A hydraulic cylinder balances the weight of a robot arm, and this piston runs in its honed 63 mm bore over a stroke of about 250 mm. Oil at up to 210 bar acts on the side of the 32 mm rod, and the other side holds air, so no oil may pass. The rod ends in a shoulder and an M24 x 2 thread 34 mm long, which is drawn up with 300 N m; the piston must be held or turned for that from its free end. We build 400 cylinders a year, for halls between 0 and 55 °C.

The oil pushes on 63 mm less the 32 mm rod, 2,313 mm², so at 210 bar the joint to the rod has to hold 48.6 kN. C45 turned from bar is ample for that.

Steel must not touch the honed bore. The body is therefore 62.5 mm across, and two guide bands, each in a groove 9.7 mm wide and centred 16 mm either side of the middle, do the guiding. The seal's groove lies between them, 4.2 mm wide with a floor of 52 mm. The piston is 54 mm long, which also leaves 12 mm of steel behind the drilled end of the rod's thread.

The rod's thread is blind, 38 mm deep, because oil could creep along a through thread and past the seal. Two 8 mm holes in the closed end, 44 mm apart, take a pin spanner for the 300 N m. Both outer edges are bevelled so that the piston enters the barrel easily. It is left uncoated.

The model, in build123d:

```python
"""Piston."""

import math
from collections import namedtuple
from build123d import *

LEAD_IN = 1
REAM_STOCK = 0.3
PITCH = {3: 0.5, 4: 0.7, 5: 0.8, 6: 1, 8: 1.25, 10: 1.5, 12: 1.75, 16: 2, 20: 2.5, 24: 3}
NOTCH_DEPTH = 1.2
DOWN = (0, 0, -1)
RIGHT = (1, 0, 0)
AHEAD = (0, 1, 0)
SIDE = Plane.YZ


def facing(origin, out, x_dir=None):
    """The plane of a face; its z points out of the metal."""
    return Plane(origin, x_dir=x_dir or (AHEAD if abs(Vector(out).X) > 0.99 else RIGHT if abs(Vector(out).X) < 1e-6 else None), z_dir=out)


def oblong(x0, x1, y0, y1, r=0):
    return [(x0, y0, r), (x1, y0, r), (x1, y1, r), (x0, y1, r)]


def centred(w, h, r=0):
    return oblong(-w / 2, w / 2, -h / 2, h / 2, r)


def outline(corners, inset=0):
    """A face from corners (x, y) or (x, y, radius), drawn in by inset."""
    points = [Vector(c[0], c[1]) for c in corners]
    hand = math.copysign(1, sum(a.cross(b).Z for a, b in zip(points, points[1:] + points[:1])))
    runs = []
    for k, corner in enumerate(corners):
        a, b = (points[k] - points[k - 1]).normalized(), (points[(k + 1) % len(points)] - points[k]).normalized()
        tip = points[k] + Vector(-a.Y - b.Y, a.X + b.X) * (hand * inset / (1 + a.dot(b)))
        if len(corner) > 2 and corner[2]:
            r, half = max(corner[2] - inset * hand * math.copysign(1, a.cross(b).Z), 0.5), math.acos(a.dot(b)) / 2
            runs.append([tip - a * r * math.tan(half), tip + (b - a).normalized() * r * (1 / math.cos(half) - 1), tip + b * r * math.tan(half)])
        else:
            runs.append([tip])
    edges = []
    for run, following in zip(runs, runs[1:] + runs[:1]):
        if len(run) > 1:
            edges.append(Edge.make_three_point_arc(*run))
        if (following[0] - run[-1]).length > 1e-6:
            edges.append(Edge.make_line(run[-1], following[0]))
    face = Face(Wire(edges))
    return face if face.normal_at().Z > 0 else -face


def half_section(steps):
    """The sketch of a round piece from (diameter, z) or (diameter, z, radius)."""
    return Plane.XZ * outline([(s[0] / 2, *s[1:]) for s in steps])


def round_body(steps, at=(0, 0), on=Plane.XY):
    """A solid of revolution; steps run from one end of its axis to the other."""
    return on * (Pos(*at) * Solid.revolve(half_section([(0, steps[0][1]), *steps, (0, steps[-1][1])]), 360, Axis.Z))


def prism(corners, z0, z1, on=Plane.XY, edge=0):
    solid = Solid.extrude(Pos(0, 0, z0) * outline(corners), (0, 0, z1 - z0))
    if edge:
        solid = solid.fillet(edge, [e for e in solid.edges() if abs(e.center().Z - (z0 + z1) / 2) > 1e-3])
    return on * solid


Seat = namedtuple("Seat", "name plane d rise open mouth", defaults=(0, 0))
Flat = namedtuple("Flat", "name plane w h rise")
Notch = namedtuple("Notch", "name plane length")
Holes = namedtuple("Holes", "name plane spots d depth kind pitch over mouth", defaults=("drill", 0, 0, 0))


def tap_drill(holes):
    """Diameter and depth of the hole under a thread."""
    pitch = holes.pitch or PITCH[holes.d]
    return round(holes.d - pitch + 0.01, 1), holes.depth + math.ceil(2 * pitch)


def countersink(holes):
    """Diameter of a 90 degree countersink where the drill starts."""
    return holes.d + 2 * (holes.mouth + holes.over)


def cutters(f):
    """What a machined feature takes away."""
    if isinstance(f, Seat):
        mouth = [(f.d, f.mouth - LEAD_IN), (f.d + 2 * LEAD_IN, f.mouth), (f.d + 2 * LEAD_IN, f.mouth + 0.5)] if f.mouth else [(f.d, f.rise)]
        return [round_body([(f.d, 0), *mouth], on=f.plane)]
    if isinstance(f, Flat):
        return [prism(centred(f.w, f.h), 0, f.rise, f.plane)]
    if isinstance(f, Notch):
        vee = [(0, -NOTCH_DEPTH), (2 * NOTCH_DEPTH, NOTCH_DEPTH), (-2 * NOTCH_DEPTH, NOTCH_DEPTH)]
        run_out = Pos(-f.length / 2, 0, -NOTCH_DEPTH) * Solid.make_cone(0, 2 * NOTCH_DEPTH, 2 * NOTCH_DEPTH)
        return [f.plane * prism(vee, -f.length / 2, f.length / 2, SIDE), f.plane * run_out]
    steps = [(f.d, -f.depth), (f.d, -f.mouth), (countersink(f), f.over)] if f.mouth else [(f.d, -f.depth), (f.d, f.over)]
    if f.kind == "tap":
        core, deep = tap_drill(f)
        steps = [(core, -deep), (core, -f.depth), *steps]
    elif f.kind == "ream":
        steps = [(f.d - REAM_STOCK, -f.depth - 1), (f.d - REAM_STOCK, -f.depth), *steps]
    return [round_body(steps, at, f.plane) for at in f.spots]


def sink(*features):
    """Cuts seats and holes into the part being built."""
    if features:
        add([cutter for f in features for cutter in cutters(f)], mode=Mode.SUBTRACT)


def closed(steps):
    return [(0, steps[0][1]), *steps, (0, steps[-1][1])]


def make_turned(steps, *features):
    with BuildPart() as piece:
        revolve(half_section(steps), Axis.Z)
        sink(*features)
    return piece.part


BORE = 63
PISTON_L = 54
ROD_THREAD, ROD_PITCH, ROD_THREAD_L = 24, 2, 34  # drawn against the shoulders of the rod with 300 N m, which gives 62 kN, and set with thread locker
BAND_T = 1.5
BAND_W = 9.7
GLIDE_W = 4.2
GLIDE_T = 5.5
PISTON_D = BORE - 0.5
PISTON_OUTSIDE = [(BORE - 2, 0), (PISTON_D, 2), (PISTON_D, PISTON_L - 2), (BORE - 2, PISTON_L)]
PISTON_GROOVES = [(PISTON_D, BORE - 2 * depth, PISTON_L / 2 + z - width / 2, PISTON_L / 2 + z + width / 2)
                  for depth, z, width in ((BAND_T, -16, BAND_W), (GLIDE_T, 0, GLIDE_W), (BAND_T, 16, BAND_W))]
PISTON_THREAD = Holes("rod thread", Plane.XY.offset(PISTON_L), [(0, 0)], ROD_THREAD, ROD_THREAD_L + 4, "tap", ROD_PITCH)  # blind, so that no oil passes the seal by it
SPANNER_HOLES = Holes("pin spanner", facing((0, 0, 0), DOWN), [(22, 0), (-22, 0)], 8, 10)


def grooved(grooves):
    return [step for face, floor, z0, z1 in grooves for step in ((face, z0), (floor, z0), (floor, z1), (face, z1))]


result = make_turned(closed([*PISTON_OUTSIDE[:2], *grooved(PISTON_GROOVES), *PISTON_OUTSIDE[2:]]), PISTON_THREAD, SPANNER_HOLES)
```
